- Joins two belt stages in a robot's arm: it carries a wheel and a pinion, both aluminium with 10 mm bores.
- Heights from the lower face of the lower bearing: 698 bearing 0 to 6; 608 bearing 9.8 to 16.8; wheel's bore 17.1 to 22.1; pinion 22.1 to 35.1. Both bearings have an 8 mm bore.
- The pinion is 16.4 mm over its teeth, and its belt's back stands 1.2 mm higher. The belt needs a guide at the pinion's upper end.
- Torque 2.2 N m at peak. The pinion's belt pulls 250 N sideways; the wheel's pulls 100 N, nearly opposite.
- Up to 1,450 rpm, both ways.
- Below the lower bearing there are 2.7 mm to a cover.

The pinion overhangs the upper bearing, so bending there comes first. Its belt acts 15.3 mm above that bearing's middle: 250 x 15.3 = 3,830 N mm, or 76 MPa in an 8 mm journal. C45 bears that easily.

Everything goes on from below. A head 21 mm across and 1.2 mm thick stops the pinion and guides the belt, standing 1.1 mm above its back. Under it a 10.04 mm seat takes pinion and wheel with a 0.04 mm press. A fine straight knurl on it cuts into both bores and carries the 2.2 N m, while plain lands at its ends centre them. On a plain seat that torque would hang on the press's friction alone. The knurl is DIN 82 RAA 0.5, 0.15 mm deep, from 18.1 to 30.1 mm above the lower bearing's lower face. Rolling lifts its crests to 10.13 mm, so they bite 0.065 mm into the 10 mm bores. The wheel has the shorter hold, 4 mm: 2,200 / 5 = 440 N on 63 teeth, or 440 / (63 x 4 x 0.065) = 27 MPa, which its aluminium bears easily.

The seat ends in a shoulder that rests on the upper bearing's inner ring. The journal is 8.005 mm, a light press in both bearings. Below the lower one a 6 mm groove, 0.75 wide, takes a clip, with a 1.2 mm land under it. Journal, seat and head are turned in one chucking, so they run true together.

The model, in CadQuery:

```python
"""Countershaft, with its knurl.

z = 0 is the pinion's lower face, 22.1 above the lower face of the lower bearing.
SECOND_TEETH_Z and the bearings' z are heights above the table that the robot stands on.
"""

import cadquery as cq

PRESS = 0.04

SECOND_WIDE = 13
SECOND_TEETH_Z = 256.3
WHEEL_SEAT = 10
LOWER_BEARING, UPPER_BEARING = dict(z=234.2, race=11.5, d=19, wide=6), dict(z=244, race=12.5, d=22, wide=7)
BEARING_BORE = 8
CLIP_GROOVE = 6
CLIP_WIDE = 0.75
CLIP_LAND = 1.2
BEARING_ENDS = (LOWER_BEARING["z"], UPPER_BEARING["z"] + UPPER_BEARING["wide"])
JOURNAL_TOP, CLIP_Z = BEARING_ENDS[1] - SECOND_TEETH_Z, BEARING_ENDS[0] - CLIP_WIDE - SECOND_TEETH_Z
JOURNAL = BEARING_BORE + 0.005  # 8 k5
COUNTER_HEAD = (21, 1.2)  # stops the pinion, and is its upper flange
# A straight knurl (DIN 82 RAA 0.5) is rolled into the seat under wheel and pinion; what its grooves displace lifts the crests by 0.045.
KNURL_Z, KNURL_DEEP, KNURL_TEETH = (JOURNAL_TOP + 1.3, SECOND_WIDE - 5), 0.15, 63
KNURL_D = WHEEL_SEAT + PRESS + 0.09  # over the crests

# (diameter, z) corners, rising in z
COUNTERSHAFT = [
    (0, CLIP_Z - CLIP_LAND),
    (JOURNAL - 2 * 0.4, CLIP_Z - CLIP_LAND),
    (JOURNAL, CLIP_Z - CLIP_LAND + 0.4),
    (JOURNAL, CLIP_Z),
    (CLIP_GROOVE, CLIP_Z),
    (CLIP_GROOVE, CLIP_Z + CLIP_WIDE),
    (JOURNAL, CLIP_Z + CLIP_WIDE),
    (JOURNAL, JOURNAL_TOP),
    (WHEEL_SEAT + PRESS - 2 * 0.3, JOURNAL_TOP),
    (WHEEL_SEAT + PRESS, JOURNAL_TOP + 0.3),
    (WHEEL_SEAT + PRESS, SECOND_WIDE),
    (COUNTER_HEAD[0], SECOND_WIDE),
    (COUNTER_HEAD[0], SECOND_WIDE + COUNTER_HEAD[1]),
    (0, SECOND_WIDE + COUNTER_HEAD[1]),
]


def make_countershaft():
    shaft = (
        cq.Workplane("XZ")
        .polyline([(d / 2, z) for d, z in COUNTERSHAFT])
        .close()
        .revolve(360, (0, 0, 0), (0, 1, 0))
    )
    knurl_plane = cq.Workplane("XY", origin=(0, 0, KNURL_Z[0]))
    knurl_length = KNURL_Z[1] - KNURL_Z[0]
    crests = knurl_plane.circle(KNURL_D / 2).extrude(knurl_length)
    # squares on edge cut the 90 degree grooves
    grooves = (
        knurl_plane.polarArray(KNURL_D / 2 + KNURL_DEEP * (2**0.5 - 1), 0, 360, KNURL_TEETH)
        .polygon(4, 2 * KNURL_DEEP * 2**0.5)
        .extrude(knurl_length)
    )
    return shaft.union(crests).cut(grooves)


result = make_countershaft()
```
